Each arm of a pool robot's handle is a hollow box of two halves. This is the half toward the machine; it holds the grip and carries the pivot.

Datum: the pivot axis, and the outer face of a slotted guide plate; heights are outward.
- Plate 3 mm thick, slot 13.5 mm wide. The pivot turns and slides in it, and must stay in when the arm is pulled out by 4 mm.
- Behind the plate, room for the pivot ends at −7.0.
- A stem 7.8 mm thick slides along the pivot axis; its 14 mm spring needs a seat at 2.6.
- The handle may skew by 5.5°.
- Grip tube: bore 32 mm, axis 228 mm from the pivot, end at 8.5.
- The outer half's rim lies at 16, with wall 2.8 mm. Outline: R26.5 at the pivot, 58 mm wide at 254 mm, corners R18.
- The outer half's button well, a tube round the pivot axis, 27.2 mm across with a 22.6 mm bore at its foot, stands on this half's floor at 11.0. Stem and spring run inside it, in the wet.
- Lift 100 N along the arm. Knocks, sun, pool water; the inside stays dry.
- 40,000 a year.

Knocks and a permanent watertight seam point to polycarbonate: it is tough and welds well by ultrasound. For the sun it must be a UV-stabilised grade. The half is moulded as an open tray, parted at the weld line.

The pivot is a hollow stud, 13.05 mm thick, that reaches 6.7 mm below the plate's face. Pulled out by 4 mm, it still has 2.7 mm in the slot. Its bore, which narrows from 8.2 to 8.0 mm at the tip, passes the stem, and a wider pocket above seats the spring. Water comes up this bore, so the foot of the button well is welded to the floor round the pocket, as the rim is. With 184 mm³ of section modulus at its root, 100 N at 3 mm gives under 2 MPa.

Round the stud the pad is a shallow cone of about 8°, more than the 5.5° of skew, so its edge doesn't bind on the plate.

For the grip there is a hollow plug, 31.9 mm across and 14 mm long, to be glued into the tube. A tongue stands 1.5 mm above the rim and centres the other half for welding. Four cross ribs, 1.5 mm thick at the foot and 1.3 mm at the top, stiffen the tray.

The model, in CadQuery:

```python
"""Inner arm. The half toward the machine, with the pivot stud, a coned pad that lets the handle skew, and the plug for the grip.

The pivot is the z axis, x runs toward the grip and z points outward. z = 0 lies 8.5 mm outward from the guide plate's outer face.
DISH_X (that face), ARM_X (z = 0) and STUD_X (the stud's tip) are counted from the machine's middle."""

import math
import cadquery as cq

WALL = 2.5
DRAFT = 0.6  # degrees
SLOT_W = 13.5
DISH_X = 177
ARM_X = 185.5
ARM_SPLIT = 7.5
ARM_WALL = 2.8
ARM_R = 26.5
ARM_END_W = 58
ARM_L = 254
GRIP_D, GRIP_WALL, GRIP_AT, GRIP_PLUG = 36, 2, 228, 14
BUTTON_TRAVEL = 4
STUD_X = DISH_X - BUTTON_TRAVEL - 2.7  # the pivot stays in its slot even when the arm is pulled out against its button
SPRING_Z = DISH_X + 0.1 + WALL - ARM_X


def tan(degrees):
    return math.tan(math.radians(degrees))


def polar(radius, degrees):
    return radius * math.cos(math.radians(degrees)), radius * math.sin(math.radians(degrees))


def rod(d, a, b, x=0, draft=DRAFT):
    """A round post or hole of diameter d at level a, which narrows by the draft down to level b."""
    cone = cq.Solid.makeCone(d / 2, d / 2 - (a - b) * tan(draft), a - b, cq.Vector(x, 0, a), cq.Vector(0, 0, -1))
    return cq.Workplane(obj=cone)


def turned(points):
    """The (r, z) profile revolved about z."""
    return cq.Workplane("XZ").polyline(points).close().revolve(360, (0, 0), (0, 1))


def arm_plan(inset=0.0):
    """A handle arm from the side: round at the pivot, wider toward the grip."""
    r, half, end = ARM_R - inset, ARM_END_W / 2 - inset, ARM_L - inset
    lean = math.degrees(math.asin((ARM_END_W / 2 - ARM_R) / ARM_L))
    x, y = polar(r, 90 + lean)
    return (
        cq.Sketch()
        .arc((x, y), (-r, 0), (x, -y))
        .segment((end, -half))
        .segment((end, half))
        .close()
        .assemble()
        .vertices(">X")
        .fillet(18 - inset)
    )


def arm_slab(*levels):
    """The arm's outline drawn through these levels, each a height and an inset."""
    plans = [arm_plan(inset).moved(cq.Location(cq.Vector(0, 0, z))) for z, inset in levels]
    return cq.Workplane("XY").placeSketch(*plans).loft(ruled=True)


pad, tip, plug = DISH_X + 0.1 - ARM_X, STUD_X - ARM_X, GRIP_D - 2 * GRIP_WALL - 0.1

# it is widest where its halves meet
shell = arm_slab((0, ARM_SPLIT * tan(3)), (ARM_SPLIT, 0)).faces("<Z").edges().fillet(3)
tongue = arm_slab((ARM_SPLIT - 1, ARM_WALL + 0.15), (ARM_SPLIT + 1.5, ARM_WALL + 0.3))
ribs = (
    cq.Workplane("XY")
    .pushPoints([(x, 0) for x in (50, 100, 150, 195)])
    .rect(1.6, 70)
    .extrude(ARM_SPLIT, taper=1)
)
room = arm_slab((WALL, ARM_WALL + 1.5), (ARM_SPLIT + 2, ARM_WALL + 1.3)).cut(ribs)

stud = turned([(0, 0), (11.5, 0), (11.35, pad + 0.5), (SLOT_W / 2 + 1, pad), (0, pad)]).union(rod(SLOT_W - 0.45, pad, tip))
grip_plug = turned(
    [(0, 0), (plug / 2, 0), (plug / 2 - 0.14, 0.8 - GRIP_PLUG), (plug / 2 - 0.9, -GRIP_PLUG), (0, -GRIP_PLUG)]
).translate((GRIP_AT, 0, 0))

result = (
    shell.union(tongue)
    .cut(room)
    .union(stud)
    .union(grip_plug)
    .cut(rod(18, WALL, SPRING_Z, draft=1))
    .cut(rod(8.35, 0, tip))
    .cut(rod(plug - 5, WALL, WALL - GRIP_PLUG, GRIP_AT, draft=1))
)
```
